Cables and air tubes, 14.5 mm thick as a loose bundle, pass up the middle of a robot's waist, where a hollow steel shaft with a 21 mm bore spins round them at up to 2,400 rpm; this piece keeps the two apart. It is held by the turning waist flange: from a downward-facing ledge, a 20 mm bore runs 6 mm up, and a 23.5 mm recess runs 2 mm down to the gear's face, which turns with the flange and has a 21 mm hole, while the spinning shaft ends 58.6 mm below the ledge. Above the flange, screw heads stand up to 11 mm over the ledge, 12.25 mm from the axis at their nearest; the bundle twists by 150° either way, indoors, some grease may reach it, and 600 are needed a year.

The bundle rubs and twists inside, so the piece should be smooth, slippery and indifferent to grease. Acetal is all three, and a plain tube of this size is turned from both ends without tooling.

There is little room: 21 mm in the shaft and 14.5 mm for the bundle. An outside of 20 mm leaves 0.5 mm to the spinning bore. A 1.5 mm wall then gives a 17 mm bore, with 1.25 mm round the bundle.

The tube is 75 mm long. It ends 63 mm below the ledge, 4.4 mm past the shaft, and 12 mm above, 1 mm over the screw heads, so the leads touch neither.

Above the collar it is 0.08 mm oversize and pressed into the flange. The collar, 23 mm across and 1.8 mm thick, meets the ledge, and the gear's face shuts it in with 0.2 mm of play, so the tube can't drop if the grip relaxes. Both mouths are eased over 2 mm.

The part in OpenSCAD (millimetres):

```openscad
// Guide tube. z = 0 is its lower end, and the flange's ledge is at z = 63; GUIDE_Z (both ends) and
// GUIDE_FLANGE_Z (the ledge) are heights above the underside of the robot's foot.

$fn = 96;

LINER_GRIP = 0.08;
GUIDE_SEAT = 20;
GUIDE_BORE = 17;
GUIDE_Z = [122, 197];
GUIDE_FLANGE = [23, 1.8];
GUIDE_FLANGE_Z = 185;

// Outside and bore (r, z); the tube is pressed into the waist flange up to its collar, and both mouths are eased for the leads.
module guide_section() {
    r = GUIDE_SEAT / 2;
    grip = (GUIDE_SEAT + LINER_GRIP) / 2;
    bore = GUIDE_BORE / 2;
    rim = GUIDE_FLANGE[0] / 2;
    over = GUIDE_FLANGE_Z - GUIDE_Z[0];
    top = GUIDE_Z[1] - GUIDE_Z[0];
    under = over - GUIDE_FLANGE[1];

    polygon([
        [r - 0.3, 0], [r, 0.3], [r, under], [rim, under],
        [rim, over], [grip, over], [grip, top - 1], [r - 0.3, top],
        [bore + 0.8, top], [bore, top - 2], [bore, 2], [bore + 0.8, 0]
    ]);
}

rotate_extrude() guide_section();
```
